The cover closes the connection room of a servo motor 100 mm square. It must seal to IP65, go on one way only, and be earthed through its fixings.

- Rear shield: flat face with four bare posts of 8 mm, level with it, at radius 35 on the axes, each with an M4 thread 10 mm deep.
- Its opening has flats on the diagonals, 43.8 mm from the axis. The wall is 46.3 mm below the axis but 43.7 mm above it. At the sides it reaches 46.3 mm only between y = ±19.
- The wells of the shield's own four screws, 8.3 mm wide, open in the face at x = ±43.3, y = ±26. The gasket covers them.
- A foam gasket, 2 mm thick when free, lies on the face and must be squeezed to 1.25 mm.
- The turning shaft's tail stands 1.5 mm out of the shield's face.
- Sealing washers 1 mm thick go under the M4 screw heads, which must not stand out.
- At most 10 mm may be added to the motor's length. 5,000 are needed yearly.

Earth contact and a fixed gasket squeeze have one answer: metal must meet metal at the screws. Four collars 1.25 mm high stand on the shield's posts. They are left unpainted, so the screws clamp bare aluminium and cannot crush the foam further.

The part is die cast in A380 to its final size, with no machining. It is 6.75 mm thick over the rim and hollowed to a 2.7 mm floor, which clears the shaft's tail by 3.8 mm. With the gasket it adds 8 mm to the motor.

Counterbores 5.1 mm deep take the washer and the 4 mm head, and leave 2.9 mm of metal under them.

Four tabs on the diagonals centre the cover in the opening and the gasket on the cover. A fifth stands at the lower wall. Turned half round, it meets the lower roof; turned a quarter, it meets the narrowing sides. The cover therefore goes on one way only.

The drafts of tab and wall lean apart. Alone, they would leave a notch behind each of the five tabs, 0.2 mm wide at the rim and 1.8 mm deep. The die would need a feather edge there, which soon breaks, so a root fills the gap between each tab and the wall solid up to the rim.

The part in CadQuery (millimetres):

```python
"""Rear cover, about the motor's axis. Z = 0 is its rim, 1.25 behind the shield's face; Z points into the motor, Y is up."""

from math import cos, radians, sin, tan
import cadquery as cq

FRAME = 100
LOBE = 65  # width of a side between two corner channels
CHANNEL_R = 8
EDGE_R = 1.5
COVER_L = 8  # with its gasket
GASKET_GAP = 1.25
COVER_T = COVER_L - GASKET_GAP
SCREW_ACROSS, SCREW_OUT = 26, 43.3
CLEARANCE = {2.5: 2.7, 3: 3.4, 4: 4.5, 5: 5.5}
REAR_WALL = 3.7
ROOF_T = 6.3
ROOM_DIAGONAL = 62
WELL_BOSS = 7
COVER_SCREW_R, POST_R, PAD_R, PAD_TIE = 35, 4, 6, 8
COVER_SCREWS = [(COVER_SCREW_R, 0), (0, COVER_SCREW_R), (-COVER_SCREW_R, 0), (0, -COVER_SCREW_R)]
COVER_WALL, COVER_SINK_D, COVER_SINK, TAB_W, TAB_T, TAB_H = 2.7, 8.4, 5.1, 10, 3, 3.5
KEY_TAB_X = 21
TAB_ROOT = 5  # half of it lies in the wall


def polar(radius, angle):
    return radius * cos(radians(angle)), radius * sin(radians(angle))


def turned_by(point, angle):
    (x, y), (c, s) = point, polar(1, angle)
    return x * c - y * s, x * s + y * c


def slope(length, angle):
    return abs(length) * tan(radians(angle))


def outline(corners):
    """A polygon; the third number at a corner is its radius."""
    points = [corner[:2] for corner in corners]
    sketch = cq.Sketch().polygon(points + points[:1])
    for x, y, radius in corners:
        sketch = sketch.reset().vertices(cq.selectors.NearestToPointSelector((x, y, 0))).fillet(radius)
    return sketch.reset()


def circles(d, places, z):
    return cq.Workplane("XY", origin=(0, 0, z)).pushPoints(places).circle(d / 2)


def sunk(sketch, depth, taper):
    """A sketch carried down from Z = 0, narrowing on the way."""
    rim = sketch.faces().val().outerWire()
    end = rim.offset2D(-slope(depth, taper), "intersection")[0].moved(cq.Location((0, 0, -depth)))
    return cq.Workplane(obj=cq.Solid.makeLoft([rim, end]))


def body_corners():
    """The motor's cross-section: a square with a channel in each corner."""
    side, lobe = FRAME / 2, LOBE / 2
    quarter = [((side, lobe), EDGE_R), ((lobe, lobe), CHANNEL_R), ((lobe, side), EDGE_R)]
    corners = [(*turned_by(point, 90 * k), radius) for k in range(4) for point, radius in quarter]
    return [(round(x, 6), round(y, 6), radius) for x, y, radius in corners]


def room_corners():
    """The room in the rear shield as it opens under the cover; the gasket has a land of 2.8 between it and the wells of the shield's own screws."""
    side, lobe = FRAME / 2 - REAR_WALL, LOBE / 2 - REAR_WALL
    shelf, boss, corner = SCREW_ACROSS - WELL_BOSS, SCREW_OUT - WELL_BOSS, slope(WELL_BOSS, 22.5)
    upper = [(side, shelf), (SCREW_OUT - corner, shelf), (boss, SCREW_ACROSS - corner), (boss, ROOM_DIAGONAL - boss), (lobe, ROOM_DIAGONAL - lobe)]
    half = [(lobe, -side), *[(x, -y) for x, y in upper[::-1]], *upper, (lobe, FRAME / 2 - ROOF_T)]
    return half + [(-x, y) for x, y in half[::-1]]


def rear_room(post, tie):
    """The room with a post for each cover screw."""
    corners = room_corners()
    return (
        cq.Sketch()
        .polygon(corners + corners[:1])
        .parray(COVER_SCREW_R, 0, 360, len(COVER_SCREWS))
        .circle(post, mode="s")
        .reset()
        .parray(COVER_SCREW_R + FRAME / 2, 0, 360, len(COVER_SCREWS))
        .rect(FRAME, tie, mode="s")
        .reset()
        .vertices()
        .fillet(1.5)
        .reset()
    )


floor = COVER_WALL - COVER_T
pocket = sunk(rear_room(PAD_R, PAD_TIE), -floor, 4).faces("<Z").edges().fillet(0.8)
cover = sunk(outline(body_corners()), COVER_T, 2).faces("<Z").edges().fillet(1).cut(pocket)

tab_r = ROOM_DIAGONAL * cos(radians(45))
tabs = (  # four tabs centre the gasket, and the cover in the shield
    cq.Workplane("XY", origin=(0, 0, floor - 0.1))
    .polarArray(tab_r - TAB_T / 2, 45, 360, 4)
    .rect(TAB_T, TAB_W)
    .pushPoints([(KEY_TAB_X, REAR_WALL - FRAME / 2 + TAB_T / 2)])  # a fifth lets the cover go on one way only
    .rect(TAB_W, TAB_T)
    .extrude(TAB_H - floor + 0.1, taper=3)
)
roots = (  # roots fill the gap between tabs and wall up to the rim: the die needs no feather edge
    cq.Workplane("XY", origin=(0, 0, floor - 0.1))
    .polarArray(tab_r, 45, 360, 4)
    .rect(TAB_ROOT, TAB_W)
    .pushPoints([(KEY_TAB_X, REAR_WALL - FRAME / 2)])
    .rect(TAB_W, TAB_ROOT)
    .extrude(0.1 - floor, taper=3)
)
# Bare collars stand on the shield's bare posts: the screws clamp metal, which earths the cover, and the gasket's squeeze is fixed
collars = circles(2 * POST_R, COVER_SCREWS, 0).extrude(GASKET_GAP, taper=8)
holes = circles(CLEARANCE[4] + 0.4, COVER_SCREWS, GASKET_GAP).extrude(COVER_SINK - COVER_T - GASKET_GAP, taper=4)
sinks = circles(COVER_SINK_D, COVER_SCREWS, -COVER_T).extrude(COVER_SINK, taper=4)

result = cover.union(tabs).union(roots).union(collars).cut(holes).cut(sinks)
```
